The underbody of a toy robot of up to 650 g. It carries the gearbox and the wheels and hangs from the torso. Datum: x from the middle, y from the side wheels' axis (front negative), z from the floor; mm.

- Gearbox: two lugs, undersides at z 14, screwed from above at (0, -24.5) and (0, 26).
- Drive wheels: 32 diameter, x 20.2 to 28 each side, axle at y -4, z 16.
- Side wheels: 14 mm journals on y 0, z 29.5, from x 29.2 to 42.9. The tread, at x 56.5, must rise 1 mm freely. Wheels begin at x 45.8.
- Rear skid: 5.2 mm peg at (0, 38), top at z 6.9, seated at z 2.4; screwed from inside.
- Torso: screws along y at x ±36.5, z 43, with a 2.4 mm gap between bosses, y -10.4 to -8. Its hem is at z 27 beside the wheels, where its walls, from x 43.3 outward, keep the journals in. Four ribs in it, at x ±12, front and rear, end at z 27.1 over the bowl's edge and keep it from nodding on the ears.
- Drops from 850 mm; hard floors, lint.
- 100,000 a year.

It has to place the drive wheels, the side wheels and the torso in one piece and survive drops, so I mould it in ABS as a bowl with walls of about 2 mm.

Two ears rise to z 47.4. They are 2.3 mm thick at the screws, so they slip into the 2.4 mm gap and the torso's own screws hold them.

Each journal runs in two walls. The inner hole is round, 14.1 mm. The outer one is 0.5 mm taller than wide, which lifts the tread by 0.5 × 25.6 / 11 = 1.2 mm.

The drive wheels pass through 9.4 × 29 mm slots, with 0.8 mm on either side. A rim at z 27 narrows the gap to the torso's walls: it is under 1 mm beside the wheels, but up to 5 mm stays open at front and rear, where lint can get in. The rim must be widened there to follow those walls 0.5 mm off; at z 27 it still passes under the torso's ribs. A ramp under the bow, 1.8 mm off the floor, catches a forward nod.

The mould opens downward. The holes in the ears take one slide, and the journal bores one on each side.

The model, in CadQuery:

```python
"""Base."""

import math
import cadquery as cq

DRAFT, BOSS_DRAFT = 1, 0.6
PLAY, GLUE = 0.2, 0.1
RECESS = 0.8
PILOT = 2.15
CLEAR = 2.9
BOSS = 5.2
AXLE_Z = 29.5
HEM_Z = 27
TORSO_SCREWS = ((36.5, 43), (37, 72))
TAB, TAB_X, TAB_TOP = 2.4, (30.5, 40), 47.5  # ears of the base between the torso's bosses
TORSO_SEAT_Y = -8  # where the rear torso's wells end
WHEEL_JOURNAL_R = 7
BEARING_X = (30, 42.9)
WHEEL_FLOAT = 0.5  # in the outer wall: a side wheel rides up 1 mm, and leaves the weight to the drive wheels
BASE = ((2.4, 28, -29, 45), (3.6, 31.5, -33.5, 48.3), (7, 35.5, -38, 51), (12, 38.5, -41.3, 52), (17, 40.3, -43.3, 52.4), (22, 41.3, -44.2, 52.55),
        (HEM_Z, 41.8, -44.8, 52.7))
RIM = ((10, -41), (24, -41), (42.5, -33.5, 3), (42.5, 24, 6), (37, 35), (30, 42.3), (15, 46))  # narrows the gap to the torso's walls
BASE_WALL, SOLE_Z, CHEEK = 1.8, 6.5, ((34, 17), (45.6, 23.5))
SKID_Y = 38
SKID_PEG = 6.9
SKID_SCREW_Z = 9.5
SKI, SKI_W = ((-33, 4.2), (-29, 1.8, 3), (-26, 1.8, 3), (-23, 2.7), (-28, 4.2)), 8  # a ramp under the bow, which touches only in a nod
DRIVE_R = 16
DRIVE_X = (20.2, 28)
LUGS = (-24.5, 26)
LUG_Z = 14
AT_AXLE = (-4, DRIVE_R)


def both(half):
    """A whole outline from its right half."""
    return [*half, *((-p[0], *p[1:]) for p in reversed(half))]


def outline(work, points):
    """A closed wire through corners (u, v) or (u, v, radius); the first corner is sharp."""
    work = work.moveTo(*points[0][:2])
    for k, p in enumerate(points[1:], 1):
        if len(p) == 2:
            work = work.lineTo(*p)
            continue
        at = cq.Vector(p[0], p[1])
        back = (cq.Vector(*points[k - 1][:2]) - at).normalized()
        on = (cq.Vector(*points[(k + 1) % len(points)][:2]) - at).normalized()
        reach = p[2] / math.tan(back.getAngle(on) / 2)
        start, end = at + back * reach, at + on * reach
        work = work.lineTo(start.x, start.y).tangentArcPoint((end.x, end.y), relative=False)
    return work.close()


def pin(y, start, end, d, draft):
    """A round post or hole down from start to end, d across at start, widening by the draft."""
    length = start - end
    return cq.Solid.makeCone(d / 2, d / 2 + length * math.tan(math.radians(draft)), length, cq.Vector(0, y, start), cq.Vector(0, 0, -1))


def flared(x, length, width, top, bottom):
    """A block that widens downward by the draft of the bosses."""
    grow = 2 * (top - bottom) * math.tan(math.radians(BOSS_DRAFT))
    return (
        cq.Workplane("XY", origin=(x, 0, bottom))
        .rect(length + grow, width + grow)
        .workplane(offset=top - bottom)
        .rect(length, width)
        .loft()
    )


def bowl(rows, inset=0.0):
    wires = [
        cq.Wire.makeEllipse((rear - front) / 2 - inset, w - inset, cq.Vector(0, (front + rear) / 2, z), cq.Vector(0, 0, 1), cq.Vector(0, 1, 0))
        for z, w, front, rear in rows
    ]
    return cq.Workplane(obj=cq.Solid.makeLoft(wires))


def cheeks(inset=0.0):
    (x0, r0), (x1, r1) = CHEEK
    cone = cq.Solid.makeCone(r0 - inset * 1.7, r1 + 1 - inset * 1.15, x1 + 1.8 - x0 + inset, cq.Vector(x0 - inset, 0, AXLE_Z), cq.Vector(1, 0, 0))
    return (
        cq.Workplane("XZ", origin=(0, 30, 0))
        .polyline([(30, 0), (x1 - inset - 0.6, 0), (x1 - inset, HEM_Z + inset), (30, HEM_Z + inset)])
        .close()
        .extrude(60)
        .intersect(cone)
        .mirror("YZ", union=True)
    )


def base_room(inset):
    """The room in the bowl and its cheeks."""
    rows = []
    for k, (z, w, front, rear) in enumerate(BASE):
        up, inward = inset * max(0, 1 - k / 3), inset * min(1, 0.4 + k / 3)  # the wall stands up from the floor
        rows.append((z + up + (0.5 if z == HEM_Z else 0), w - inward, front + inward, rear - inward))
    return bowl(rows).union(cheeks(inset))


TAB_Y = TORSO_SEAT_Y - TAB / 2
BEARING_W = WHEEL_JOURNAL_R + PLAY + BASE_WALL


def bearing_wall(x, root):
    """A round-topped wall that stands from x to root, and thickens downward."""
    top, way = AXLE_Z + WHEEL_FLOAT + BEARING_W, math.copysign(1, root - x)
    side = outline(cq.Workplane("YZ", origin=(25, 0, 0)), both([(BEARING_W + 0.4, 3), (BEARING_W, top, BEARING_W - 0.5)])).extrude(25)
    section = (
        cq.Workplane("XZ", origin=(0, 15, 0))
        .polyline([(x - way * 0.3, 3), (root + way * 0.3, 3), (root, top), (x, top)])
        .close()
        .extrude(30)
    )
    return side.intersect(section)


# ears and bearing walls
tab = outline(cq.Workplane("YZ", origin=(25, TAB_Y, 0)), both([(TAB / 2 + 0.33, 4), (TAB / 2 - 0.1, TAB_TOP)])).extrude(20)
tab_side = outline(
    cq.Workplane("XZ", origin=(0, TAB_Y + 3, 0)),
    [(TAB_X[0] - 0.1, 3), (TAB_X[1] + 1.7, 3), (TAB_X[1] + 1.3, TAB_TOP - 0.1, 4), (TAB_X[0] + 1, TAB_TOP - 0.1, 3)],
).extrude(6)
walls = (
    tab.intersect(tab_side)
    .union(bearing_wall(BEARING_X[0], BEARING_X[0] + BASE_WALL))
    .union(bearing_wall(BEARING_X[1] - 0.15, BEARING_X[1] - BASE_WALL - 0.15))
    .mirror("YZ", union=True)
)

# the room, less what stands in it
room = (
    base_room(BASE_WALL + 0.2)
    .cut(walls)
    .cut(flared(BEARING_X[1] + 1, 4, 2 * BEARING_W, HEM_Z + 1, 3).mirror("YZ", union=True))
)
for y in LUGS:
    room = room.cut(pin(y, LUG_Z, 0, BOSS, BOSS_DRAFT))
room = room.cut(pin(SKID_Y, SKID_SCREW_Z, 0, BOSS + 2.4, DRAFT))

# the shell, recessed at the sole
step = cq.Workplane("XY").box(100, 120, SOLE_Z, centered=(True, True, False)).cut(bowl(BASE, RECESS))
rim = outline(cq.Workplane("XY"), both(RIM)).extrude(BASE_WALL, taper=DRAFT).mirror("XY").translate((0, 0, HEM_Z))
ski = outline(cq.Workplane("YZ", origin=(-SKI_W / 2, 0, 0)), SKI).extrude(SKI_W)
wall_tops = walls.intersect(cq.Workplane("XY", origin=(0, 0, HEM_Z - 3)).box(100, 30, 63 - HEM_Z, centered=(True, True, False)))
base = bowl(BASE).cut(step).union(cheeks()).union(rim).union(ski).cut(room).union(wall_tops)

# wheel slots
slot_x = sum(DRIVE_X) / 2
wheel_slots = (
    cq.Workplane("XY")
    .pushPoints([(-slot_x, AT_AXLE[0]), (slot_x, AT_AXLE[0])])
    .rect(DRIVE_X[1] - DRIVE_X[0] + 1.6, 29)
    .extrude(12)
    .edges("|Z")
    .fillet(1)
)
base = base.cut(wheel_slots)

# The journal comes in through this.
cheek_channel = flared((BEARING_X[1] + 50) / 2, 50 - BEARING_X[1], 2 * (WHEEL_JOURNAL_R + 2 * PLAY), HEM_Z, 0)
base = base.cut(cheek_channel.mirror("YZ", union=True))

# Round in the inner wall, and higher in the outer one.
bore_d = 2 * WHEEL_JOURNAL_R + PLAY
inner_x, outer_x = BEARING_X[0] - 1, BEARING_X[1] - BASE_WALL - 0.5
inner_bore = cq.Workplane("YZ", origin=(inner_x, 0, AXLE_Z)).circle((bore_d - 0.1) / 2).extrude(50 - inner_x)
outer_bore = (
    cq.Workplane("YZ", origin=(outer_x, 0, AXLE_Z + WHEEL_FLOAT / 2))
    .slot2D(bore_d + 0.1 + WHEEL_FLOAT, bore_d + 0.1, 90)
    .extrude(50 - outer_x)
)
base = base.cut(inner_bore.mirror("YZ", union=True)).cut(outer_bore.mirror("YZ", union=True))

# screw holes
screw_x, screw_z = TORSO_SCREWS[0]
torso_holes = (
    cq.Workplane("XZ", origin=(0, TAB_Y + 3, 0))
    .pushPoints([(-screw_x, screw_z), (screw_x, screw_z)])
    .circle(CLEAR / 2)
    .extrude(6)
)
base = base.cut(torso_holes)
for y in LUGS:
    base = base.cut(pin(y, LUG_Z, LUG_Z - 9.5, PILOT, -BOSS_DRAFT))
base = base.cut(pin(SKID_Y, SKID_PEG + PLAY, 0, BOSS + GLUE, BOSS_DRAFT))
base = base.cut(cq.Workplane("XY", origin=(0, SKID_Y, 0)).circle(CLEAR / 2).extrude(LUG_Z - 1))

result = base
```
